A user closes this lever about 50 times to cut one bar. Seen from its pivot, a 9.95 mm pin, a second equal pin lies 19.8 mm behind and 8.5 above and drives a plunger with up to 3.45 kN. Both pins take 28.8 mm between head and circlip. Between the lever's sides must fit a lug 21.2 mm wide at the pivot and a plunger head of 16 mm. The grip's tube, 28 x 2 mm mild steel, starts 205.5 behind and 52.5 below the pivot and points 5.5 degrees down; the hand pulls with about 275 N, 271 mm from the pivot. The pump body above is 56 mm across, with its axis 49 above the pivot. After opening 45 degrees, the lever must stop on a ledge of the lug, 4 mm ahead of the pivot and from 7.6 mm below it on axes that have turned with the lever, against 96 Nm. Make 3,000 a year for outdoor use.

A channel suits this job: it straddles lug and plunger, holds both ends of the pins, and comes from one blank. I cut it from 3 mm S355 sheet, press it, then drill the 10 mm holes so that they line up. It is 28 mm wide outside and 22 inside, which leaves 0.4 mm on each side of the lug.

Bending is mild: about 60 MPa where the channel is some 25 mm deep. The sheet is chosen for the stop. The web is trimmed 4 mm ahead of the pivot, and its edge meets the lug's ledge about 10 mm from the pivot, so 96 Nm presses with nearly 10 kN on a 3 mm edge. Thinner sheet would bruise sooner.

The bend radius grows from 6 mm at the pins to 13.5 at the rear, where the end is cut square to the tube and matches the lower half of its round for the weld. Above the tube's axis the walls stay straight, and the seam ends where they part from the tube, about 9 mm up. Red powder coat follows the welding.

The model, in CadQuery:

```python
"""Lever, closed. x runs aft from the tool's nose and z up from the pump body's axis; the pivot lies at PIVOT."""

import math

import cadquery as cq

AFT = (1, 0, 0)
FAR = (0, 1, 0)
PIVOT = (177.5, -49)
PUMP_PIN = (197.3, -40.5)
PIN_D = 10
HEEL_X = 173.5
LEVER_W, SHEET = 28, 3
LEVER_BACK = [(150, -57.5), (247.5, -70), (368, -113), (396, -118.5)]
LEVER_BACK_R, LEVER_CORNER_R = 150, (6, 13.5)  # the channel is square at the pins and round at the tube
LEVER_TOP = [(163, -75, 0), (163.5, -55, 10), (166.5, -40.5, 5), (193, -28.5, 8), (255, -46, 250), (315, -70, 400), (410, -96.5, 0)]
LEVER_END, LEVER_LEAN = (383, -101.5), 5.5
LEVER_TUBE = cq.Plane(
    origin=(LEVER_END[0], 0, LEVER_END[1]),
    xDir=FAR,
    normal=(math.cos(math.radians(LEVER_LEAN)), 0, -math.sin(math.radians(LEVER_LEAN))),
)


def outline(plane, corners):
    """An open line through the corners (x, z, radius), rounded between its ends."""
    path = cq.Workplane(plane).moveTo(*corners[0][:2])
    for before, (x, z, radius), after in zip(corners, corners[1:], corners[2:]):
        if not radius:
            path = path.lineTo(x, z)
            continue
        corner = cq.Vector(x, z)
        a = (cq.Vector(*before[:2]) - corner).normalized()
        b = (cq.Vector(*after[:2]) - corner).normalized()
        half = a.getAngle(b) / 2
        start = corner + a * (radius / math.tan(half))
        middle = corner + (a + b).normalized() * (radius / math.sin(half) - radius)
        end = corner + b * (radius / math.tan(half))
        path = path.lineTo(start.x, start.y).threePointArc((middle.x, middle.y), (end.x, end.y))
    return path.lineTo(*corners[-1][:2])


def lever_form(inset):
    """The channel's outside (0) or inside (SHEET), solid and higher than its walls."""
    back = outline("XZ", [(x, z, LEVER_BACK_R) for x, z in LEVER_BACK]).wire().val()
    square, round_ = LEVER_CORNER_R
    sections = []
    for u in (k / 16 for k in range(17)):
        t = min(max((u - 0.3) / 0.65, 0), 1)
        r, w = square + (round_ - square) * t * t * (3 - 2 * t) - inset, LEVER_W / 2 - inset
        plane = cq.Plane(origin=back.positionAt(u), xDir=FAR, normal=back.tangentAt(u))
        sections.append(outline(plane, [(-w, 50, 0), (-w, inset, r), (w, inset, r), (w, 50, 0)]).close().val())
    return cq.Workplane(obj=cq.Solid.makeLoft(sections))


outside, inside = lever_form(0), lever_form(SHEET)
beyond_end = cq.Workplane(LEVER_TUBE).rect(100, 100).extrude(100)
pins = cq.Workplane("XZ").pushPoints([PIVOT, PUMP_PIN]).circle(PIN_D / 2).extrude(LEVER_W, both=True)
heel = cq.Workplane(origin=(HEEL_X + 0.1 - 20, 0, PIVOT[1] - 20)).box(  # a tenth for the burr of the trim
    20, LEVER_W - 2 * SHEET, 20, centered=(False, True, False)
)

lever = (
    outline("XZ", LEVER_TOP + [(LEVER_TOP[-1][0], -130, 0), (LEVER_TOP[0][0], -130, 0)])
    .close()
    .extrude(LEVER_W, both=True)
    .cut(beyond_end)
    .intersect(outside)
    .cut(inside)
    .cut(pins)
    .cut(heel)
)

result = lever
```
